This piece closes a toy puppy's left paw on the side toward the body. Measure x inboard from the seam, y backward, z up from the floor.

- Outer half's rim: forearm y -13 to 39, z 3 to 20; toes forward to y -22.5, down to z 2.
- Two bosses of the outer half, 5.6 mm across at the seam and 5.4 at their ends, pass through to the body's shoulder at x 7. They stand at (y 14.5, z 10) and (32.5, 10) and take the screws.
- The outer half has a 2.3 mm locating socket at (-13, 8).
- The paw must sit firmly on the flat shoulder, which at the screws' height runs from about y 11 to y 38, but for a hook's pocket that opens it from y 19 to 28, up to z 11.
- The head hangs over the toes. Ahead of y -10, stay below z 17 at x 3, falling to z 9 at x 13.
- The toes may be pulled with 90 N. Screws can't reach the seam.

Yearly need: 100,000.

The outer half's bosses take the screws, so this half has to seat the paw, line it up and close it. I mould it in ABS with a 1.4 mm wall, like any small closed shell that is to be solvent-welded. The weld follows about 150 mm of rim; 90 N over 150 x 1.4 mm averages 0.4 MPa, though a pull on one toe peels it harder and needs a test.

The forearm ends in a flat face 7 mm from the seam, which lies on the shoulder and gives the paw its heel. Two holes, about 5.8 mm where they pass the floor, clear the bosses by nearly 0.2 mm all round, so they can't fight the locating peg. That peg is 2 mm thick and 2.5 mm long, on a post near the toes, where a step in the seam would show most. The toes slope down inboard to pass under the head.

The model, in FreeCAD:

```python
"""Left paw inner. X runs backward (the brief's y), Y up from the floor (its z), and Z inboard from the seam (its x) until the mirror at the end, which leaves Z pointing outward in the result."""

import math

import FreeCAD as App
import Part
from FreeCAD import Vector

DRAFT, LEAST_DRAFT = 0.75, 0.55  # degrees; the latter in bores and pockets
BOSS = 5.4
LEG_RIM = (0, -13, 39, 3, 20, 3.2, 3.5, 0, 0)
TOE_RIM = (0, -22.5, 2, 2, 18.5, 2.2, 3, 0.1, 0)
PAW_INNER = ([LEG_RIM,  # forearm, flat where it lies on the shoulder
              (2, -12.8, 38.8, 3.1, 19.8, 3.2, 3.5, 0, 0),
              (5, -10, 38.5, 3.4, 16.5, 3.2, 3.5, 0, 0),
              (7, -2, 38, 4, 13.5, 4, 4, 0, 0)],
             [TOE_RIM,  # middle toe
              (3, -22.4, 1.8, 2.1, 18.3, 2.2, 3, 0.1, 0),
              (8.5, -21.5, -3, 2.5, 10, 2, 2.5, 0, 0),
              (8.5, -13, -11, 5.5, 7.5, 2, 2, 0, 0)],
             [(0, -19.5, -1, 2.6, 12.5, 2, 3, 0.1, 0),  # inner toe
              (9, -19.2, -2, 2.8, 11.5, 2, 3, 0.1, 0),
              (13, -17, -5, 3, 9, 2, 2.5, 0, 0),
              (13, -12, -10, 5, 7, 2, 2, 0, 0)])
PAW_SEAM_X = 43
PAW_WALL = 1.4
PAW_SCREWS = [(14.5, 10), (32.5, 10)]  # y, z
PAW_PEG, PAW_PEG_D = (-13, 8), 2  # y, z
SHOULDER_X = PAW_SEAM_X - PAW_INNER[0][-1][0]


def tan(degrees):
    return math.tan(math.radians(degrees))


def blend(rows, t):
    """The row at t (0 to 1) on the cubic B-spline that the rows steer."""
    spans = len(rows) - 3
    knots = [0] * 3 + [k / spans for k in range(spans + 1)] + [1] * 3
    first = min(int(t * spans), spans - 1)
    near = list(rows[first:first + 4])
    for step in (1, 2, 3):
        for j in range(3, step - 1, -1):
            share = (t - knots[first + j]) / (knots[first + j + 4 - step] - knots[first + j])
            near[j] = [a + (b - a) * share for a, b in zip(near[j - 1], near[j])]
    return near[3]


def spot(row, angle):
    """The point of a row's outline at that angle."""
    level, u0, u1, v0, v1, above, below, taper, lean = row
    full = above if math.sin(angle) > 0 else below
    reach = (abs(math.cos(angle)) ** full + abs(math.sin(angle)) ** full) ** (-1 / full)
    u, v = reach * math.cos(angle), reach * math.sin(angle)
    return Vector((u0 + u1) / 2 + (u1 - u0) / 2 * (u * (1 - taper * v) + lean * v), (v0 + v1) / 2 + (v1 - v0) / 2 * v, level)


def loop(points):
    curve = Part.BSplineCurve()
    curve.interpolate(Points=points, PeriodicFlag=True, Parameters=[float(k) for k in range(len(points) + 1)])
    return Part.Wire([curve.toShape()])


ROUND = [2 * math.pi * k / 32 for k in range(32)]  # from +X, where the toes' closing edges lie buried
STEP = 0.002


def outline(row, inset=0.0, level=0.0):
    """A row's outline, moved in by inset, on that level."""
    inward = [Vector(0, 0, 1).cross(spot(row, a + STEP) - spot(row, a - STEP)).normalize() for a in ROUND]
    return loop([spot(row, a) + way * inset + Vector(0, 0, level - row[0]) for a, way in zip(ROUND, inward)])


def section(rows, t, inset):
    """The skin's section at t, moved in square to the skin; both ends stay flat."""
    if t == 0:
        return outline(rows[0], inset)
    row, before, after = (blend(rows, min(t + d, 1)) for d in (0, -STEP, STEP))
    if rows[-1][0] - rows[-2][0] > 1:  # it ends in an edge, not in a dome
        return outline(row, inset, row[0] * (1 - inset / rows[-1][0]))
    inward = [(spot(after, a) - spot(before, a)).cross(spot(row, a + STEP) - spot(row, a - STEP)).normalize() for a in ROUND]
    points = [spot(row, a) + way * inset for a, way in zip(ROUND, inward)]
    return loop([Vector(p.x, p.y, row[0] - inset if t == 1 else max(p.z, row[0] / 2)) for p in points])


def skin(rows, inset=0.0):
    """The solid inside a skin, or inside its wall if that is the inset. It stands on the XY plane."""
    steps = 4 * (len(rows) - 1)
    return Part.makeLoft([section(rows, k / steps, inset) for k in range(steps + 1)], True, False, False, 8)


def pin(place, d, height, draft=DRAFT):
    """A round boss or hole up from the seam: d across at the seam, narrowing by draft upward."""
    return Part.makeCone(d / 2, d / 2 - height * tan(draft), height, Vector(*place, 0))


def paw_form(inset):
    """Forearm and toes of the half as a solid, on the seam's plane."""
    slab = Part.makeBox(80, 40, 5, Vector(-30, -10, -5))  # cut off again, it leaves one flat face on the seam
    form = slab
    for rows in PAW_INNER:
        form = form.fuse(skin(rows, inset))
    return form.cut(slab)


seat = SHOULDER_X - PAW_SEAM_X
cavity = paw_form(PAW_WALL).cut(pin(PAW_PEG, PAW_PEG_D + 1, 15, -DRAFT))
half = paw_form(0).cut(cavity)

half = half.fuse(Part.makeCylinder(PAW_PEG_D / 2, 2.5, Vector(*PAW_PEG, -2.5)))
for place in PAW_SCREWS:
    half = half.cut(pin(place, BOSS + 0.5, 1 - seat, LEAST_DRAFT))

result = half.mirror(Vector(0, 0, 0), Vector(0, 0, 1))
Part.show(result)
```
